The robot's upper deck has a hole through which a fitter pushes a water hose onto its barb. I need something to close it.

The deck is 2.2 mm thick. Taking its top face as z 0 and the robot's centre as origin, the hole runs from x −156 to −126 and y −14 to 42, with 6 mm corners. Hoses pass 2.5 mm below the deck's underside. A water tank, from y 41 outward, comes within 0.1 mm of it and so reaches under the hole's edge at y 42. Above, a lid leaves 4.8 mm, but only 2.4 mm under its rim rib, near 160 mm radius. The deck's raised edge starts at 163 mm radius, and a round boss, 9.4 across, stands at x −116, y 0.

It sees dust, a little damp and no load. It must come out by hand for service and stay put when the robot is turned over. 300,000 a year.

A cover that must hold without tools and come out by hand can be its own fastener if it is soft. I mould it in TPU, between two plates with no slides.

A skirt 1.5 mm thick stands in the hole, 0.2 mm oversize on every side, so it grips the edge. It is 2.2 mm deep, flush with the deck's underside, and stays off the hoses. It may not be any deeper: the tank lies 0.1 mm below it.

A flange 1.2 mm thick overlaps the hole by 2 mm all round. That leaves 1.2 mm under the lid's rib, and its rounded corners stay inside the deck's raised edge. On the long side toward the robot's centre a rounded tab projects 5 mm past the flange for a fingertip. It sits at y 28, well away from the boss.

The part in build123d (millimetres):

```python
"""Service cover. z is measured from the floor under the robot: the deck's top face, z 0 in the brief, is at 76.2."""

import math
from build123d import *

DRAFT = 0.6
ASIDE = Mode.PRIVATE
DECK = 74
DECK_TOP = 76.2
SERVICE_HOLE = (-156, -126, -14, 42)


def polar(r, angle, centre=(0, 0)):
    return centre[0] + r * math.cos(math.radians(angle)), centre[1] + r * math.sin(math.radians(angle))


def rect(x0, x1, y0, y1, r=0):
    with BuildSketch() as sketch:
        with Locations(((x0 + x1) / 2, (y0 + y1) / 2)):
            RectangleRounded(abs(x1 - x0), abs(y1 - y0), r) if r else Rectangle(abs(x1 - x0), abs(y1 - y0))
    return sketch.sketch


def hull(*circles):
    """The outline that a band takes round circles (x, y, r), listed counter-clockwise."""
    pairs = list(zip(circles, circles[1:] + circles[:1]))
    leaves = [math.degrees(math.atan2(b[1] - a[1], b[0] - a[0]) - math.acos((a[2] - b[2]) / math.dist(a[:2], b[:2]))) for a, b in pairs]
    with BuildSketch() as sketch:
        with BuildLine():
            for k, (a, b) in enumerate(pairs):
                wrap = (leaves[k] - leaves[k - 1]) % 360
                ThreePointArc(*[polar(a[2], leaves[k - 1] + f * wrap, a) for f in (0, 0.5, 1)])
                Line(polar(a[2], leaves[k], a), polar(b[2], leaves[k], b))
        make_face()
    return sketch.sketch


def slot(a, b, width):
    return hull((*a, width / 2), (*b, width / 2))


def oval(width, height, centre=(0, 0)):
    dx, dy = max(width - height, 0) / 2, max(height - width, 0) / 2
    return slot((centre[0] - dx, centre[1] - dy), (centre[0] + dx, centre[1] + dy), min(width, height))


def drawn(sketch, start, end, mode=Mode.ADD, along="Z", angle=DRAFT):
    """Extrudes a sketch from start to end, narrowing by the draft. Along X the sketch is (y, z), along Y it is (x, z)."""
    plane, sign = {"X": (Plane.YZ, 1), "Y": (Plane.XZ, -1), "Z": (Plane.XY, 1)}[along]
    base, way = plane.offset(sign * start), plane.z_dir * sign * math.copysign(1, end - start)
    solids = extrude(base.location * Sketch(sketch.faces()), abs(end - start), dir=way, mode=ASIDE).solids()
    if angle:
        solids = [s.draft([f for f in s.faces() if abs(f.normal_at().dot(way)) < 0.01], Plane(base.origin, z_dir=way), angle) for s in solids]
    if mode != ASIDE:
        add(solids, mode=mode)
    return Part(solids)


def straight(sketch, start, end, mode=Mode.ADD, along="Z"):
    return drawn(sketch, start, end, mode, along, 0)


x0, x1, y0, y1 = SERVICE_HOLE
plan = lambda grow: rect(x0 - grow, x1 + grow, y0 - grow, y1 + grow, 6 + grow)
with BuildPart() as part:
    straight(plan(2) + oval(14, 10, (x1, y1 - 14)), DECK_TOP, DECK_TOP + 1.2)
    straight(plan(0.2) - plan(-1.3), DECK_TOP, DECK)

result = part.part
```
